One piece is wanted, for one aircraft a year. It joins the nose cone to the fuselage shells, holds the air-data boom and carries ballast.

Datum: the joint plane, x aft, heights from the nose-tip line. The body there is 182 wide, with its top at 103 and its bottom at -83. Cone and shells are 2 thick. The shells are bonded on behind the joint, up to height 5; above that a cover, also 2 thick, closes the body and lifts off. The cone slides on from the front and takes six 2.9 tapping screws at x -9, near (y, z) = ±52, -69; ±89, -2; ±45, 85.

The boom is a 16 mm tube on the centreline at height 46. Its rear end is at x 21, its tip 762 ahead of the joint, its mass 0.2 kg. It must come out for transport. Five air hoses leave its rear end.

The ballast, 1.5 kg of plates 104 x 64, lies against x 0 on two M5 bolts at y ±32, height -17. Expect 4 g. Equipment starts at x 41.

Ring, ballast wall and clamp all meet here, inside a double-curved shell. Printed PA12 makes them one piece with no tool.

The ring runs from x -16 to 35, so both the cone and the shells overlap it. Its wall is 2.5, and its outside lies 2.15 under the skin line, which leaves 0.15 for glue. Since 2.5 is too thin for a tapping screw, six bosses of 8 mm carry the 2.3 pilot holes.

A 4 mm wall at the joint plane takes the ballast, 60 N at 4 g. It has two 28 mm windows.

At 4 g the boom brings about 3 N m. A socket 35 long turns that into some 130 N at its ends. Its finished bore is 16.04 in a 24 mm sleeve. A print holds a bore only to about 0.2, so in one printed to size the tube may jam or rattle, and the front of the sleeve is unslit and cannot give. The bore is therefore printed at 15.5, which leaves at least 0.3 to cut, and opened to 16.04 with an adjustable reamer. The sleeve is slit for its rear part, and one 2.9 screw across the slit clamps the tube. A 7 mm hole in the ring's left side, under the cover, lets the screwdriver in. With the cover off and the hoses unplugged, one screw therefore frees the boom for transport, and the hoses leave through the open rear end.

CAD program (build123d, mm):

```python
"""Nose collar. Here x runs aft from the nose tip, so the joint plane is at x 215."""

import functools
import math
from bisect import bisect
from build123d import *

LEFT, RIGHT = -1, 1
BOND = 0.15
HULL = [
    (0, 0, 0, 0, 0, 2.0, 2.0),
    (49, 44, 49, -46, -1, 2.0, 2.0),
    (215, 91, 103, -83, -12, 2.0, 2.1),
    (440, 124, 145, -109, -24, 2.2, 2.6),
    (650, 142, 169, -123, -33, 2.3, 3.0),
    (855, 150, 184, -130, -38, 2.7, 3.2),
    (1050, 149, 187, -128, -32, 3.2, 3.2),
    (1300, 138, 176, -117, -16, 3.1, 3.1),
    (1500, 126, 162, -106, -5, 2.7, 2.9),
    (1820, 107, 138, -87, 8, 2.5, 2.6),
    (2120, 91, 118, -71, 14, 2.3, 2.4),
    (2430, 82, 103, -65, 15, 2.2, 2.3),
    (2700, 77, 94, -65, 15, 2.2, 2.3),
    (3300, 67, 92, -65, 15, 2.4, 2.3),
]
TAIL_CONE = [
    (3225, 69, 111, -65, 22, 4.0, 2.3),
    (3270, 66, 99, -60, 20, 3.6, 2.3),
    (3345, 49, 67, -38, 15, 3.0, 2.2),
    (3400, 27, 37, -14, 11, 2.4, 2.1),
    (3433, 10, 18, 1, 10, 2.0, 2.0),
    (3441, 3, 13, 7, 10, 2.0, 2.0),
]
SHELL = 2
SEAM_DRAFT = 0.035
LINER = SHELL + BOND  # depth of what is bonded inside the shell
NOSE_JOINT = 215
BAY_END = 852
RIM_WALL = 2.5
RIM_X = (250, 545, BAY_END + 8)
NOSE_SCREW_X, NOSE_SCREW_ANGLES = 206, (-55, 5, 60)
COLLAR_WEB = 4
TRIM_Z = -17
TRIM_BOLT_Y = 32
BOOM_D = 16
BOOM_BORE = 15.5  # as printed, to be reamed to 16.04
BOOM_Z = 46
BOOM_X = (-440, 236)


def blend(rows, at, scale=math.sqrt):
    """The row at this place, on curves that pass through the given rows and never overshoot them."""
    keys, at = [scale(r[0]) for r in rows], scale(at)
    k = min(max(bisect(keys, at) - 1, 0), len(rows) - 2)

    def rate(j):
        return [(b - a) / (keys[j + 1] - keys[j]) for a, b in zip(rows[j], rows[j + 1])]

    def slope(j):
        if j in (0, len(rows) - 1):
            return rate(min(j, len(rows) - 2))
        return [2 * p * q / (p + q) if p * q > 0 else 0 for p, q in zip(rate(j - 1), rate(j))]

    h = keys[k + 1] - keys[k]
    t = (at - keys[k]) / h
    return [(1 + 2 * t) * (1 - t) ** 2 * a + t * (1 - t) ** 2 * h * p + t * t * (3 - 2 * t) * b + t * t * (t - 1) * h * q
            for a, b, p, q in zip(rows[k], rows[k + 1], slope(k), slope(k + 1))][1:]


def steps(a, b, count):
    return [a + (b - a) * k / count for k in range(count + 1)]


def flip(v):
    return Vector(v.X, -v.Y, v.Z)


def on_side(place, side, flat=False):
    """A right-hand place carried to that side. A flat piece is turned over for it."""
    if side == RIGHT:
        return place
    p = Plane(place)
    return Plane(flip(p.origin), x_dir=flip(p.x_dir), z_dir=flip(p.z_dir) * (-1 if flat else 1)).location


def pair(place, flat=False):
    return [on_side(place, side, flat) for side in (LEFT, RIGHT)]


def along(at, way):
    """A place whose z points that way."""
    return Plane(at, z_dir=way).location


def closed(*edges):
    """A wire through these edges, with straight lines across the gaps between them."""
    out = []
    for a, b in zip(edges, edges[1:] + edges[:1]):
        out.append(a)
        if (a @ 1 - b @ 0).length > 1e-5:
            out.append(Edge.make_line(a @ 1, b @ 0))
    return Wire(out)


def curve(points):
    return Edge.make_spline([Vector(p) for p in points], parameters=list(range(len(points))))


hull_row = functools.cache(lambda x, cone: blend(TAIL_CONE if cone else HULL, x))


def hull_yz(x, turn, cone=False):
    width, top, low, mid, full_top, full_low = hull_row(x, cone)
    full, high = (full_top, top - mid) if turn > 0 else (full_low, mid - low)
    c, s = abs(math.cos(turn)), abs(math.sin(turn))
    r = (c ** full + s ** full) ** (-1 / full)
    return width * r * c, mid + math.copysign(high * r * s - SEAM_DRAFT * width * r * c * s * s, turn)


def hull_point(x, turn, depth=0, cone=False):
    """A point of the right side, so deep under the skin; turn runs from -pi/2 at the keel to pi/2 at the spine."""
    y, z = hull_yz(x, turn, cone)
    (y0, z0), (y1, z1) = hull_yz(x, max(turn - 1e-4, -math.pi / 2), cone), hull_yz(x, min(turn + 1e-4, math.pi / 2), cone)
    run = math.hypot(y1 - y0, z1 - z0)
    ny, nz = (z1 - z0) / run, (y0 - y1) / run
    ya, za = hull_yz(x + 0.25, turn, cone)
    depth *= math.hypot(1, 4 * ((ya - y) * ny + (za - z) * nz))
    return Vector(x, 0 if abs(turn) > math.pi / 2 - 1e-6 else y - depth * ny, z - depth * nz)


def on_hull(x, turn, depth=0, cone=False):
    """A place on the right side: x along the fuselage, z out of the skin."""
    p = hull_point(x, turn, 0, cone)
    aft = hull_point(x + 1, turn, 0, cone) - hull_point(x - 1, turn, 0, cone)
    out = (hull_point(x, turn + 0.01, 0, cone) - hull_point(x, turn - 0.01, 0, cone)).cross(aft).normalized()
    return Plane(p - out * depth, x_dir=aft, z_dir=out).location


def hull_curve(x, depth=0, cone=False):
    return [hull_point(x, a, depth, cone) for a in steps(-math.pi / 2, math.pi / 2, 20)]


def hull_section(x, depth=0, cone=False):
    right = hull_curve(x, depth, cone)
    return closed(curve(right), curve([flip(p) for p in right[::-1]]))


def stations(x0, x1, pitch=50):
    return [pitch * k for k in range(math.floor(x0 / pitch - 0.1), math.ceil(x1 / pitch + 0.1) + 1)]


@functools.cache
def hull_body(x0, x1, depth=0):
    """The whole fuselage a little past these stations, so deep under the skin."""
    return Solid.make_loft([hull_section(x, depth) for x in stations(x0, x1)])


def between(x0, x1, y0=-400, y1=400, z0=-400, z1=400):
    return Solid.make_box(x1 - x0, y1 - y0, z1 - z0, Plane((x0, y0, z0)))


BASE = (Align.CENTER, Align.CENTER, Align.MIN)
HEAD = (Align.CENTER, Align.CENTER, Align.MAX)
PILOT = 2.3  # for 2.9 tapping screws
NOSE_SCREWS = [p for a in NOSE_SCREW_ANGLES for p in pair(on_hull(NOSE_SCREW_X, math.radians(a)))]
BOOM_AXIS = Pos(0, 0, BOOM_Z) * Rot(0, 90, 0)
BOOM_SCREW = along((BOOM_X[1] - 6, -8, BOOM_Z + 15.5), (0, -1, 0))

x0, x1, web = NOSE_SCREW_X - 7, RIM_X[0], NOSE_JOINT
with BuildPart() as collar:
    add(hull_body(x0, x1, LINER))
    add(between(x0, x1), mode=Mode.INTERSECT)
    room = hull_body(x0, x1, LINER + RIM_WALL)
    add(room - between(web, web + COLLAR_WEB), mode=Mode.SUBTRACT)
    with Locations(*[p * Pos(0, 0, -LINER - 1) for p in NOSE_SCREWS]):
        Cylinder(4, 8, align=HEAD)
    with Locations(*NOSE_SCREWS):
        Cylinder(PILOT / 2, 24, mode=Mode.SUBTRACT)
    with BuildSketch(Plane.YZ.offset(web)):
        with Locations((-TRIM_BOLT_Y, TRIM_Z), (TRIM_BOLT_Y, TRIM_Z)):
            Circle(2.75)
        with Locations((-46, 44), (46, 44)):
            Circle(14)
    extrude(amount=COLLAR_WEB, mode=Mode.SUBTRACT)
    with BuildSketch(Plane.YZ.offset(web - 14)):  # split socket for the boom
        with Locations((0, BOOM_Z)):
            Circle(BOOM_D / 2 + 4)
    extrude(amount=BOOM_X[1] - web + 14)
    with Locations((BOOM_X[1] - 6, 0, BOOM_Z + 15)):
        Box(12, 16, 14)
    with Locations(BOOM_AXIS):
        Cylinder(BOOM_BORE / 2, 600, mode=Mode.SUBTRACT)
    add(between(web + 5, x1, -0.8, 0.8, BOOM_Z, BOOM_Z + 24), mode=Mode.SUBTRACT)
    with Locations(BOOM_SCREW):
        Cylinder(3.6, 100, align=BASE, mode=Mode.SUBTRACT)
        Cylinder(1.7, 8, align=HEAD, mode=Mode.SUBTRACT)
        Cylinder(PILOT / 2, 18, align=HEAD, mode=Mode.SUBTRACT)

result = collar.part
```
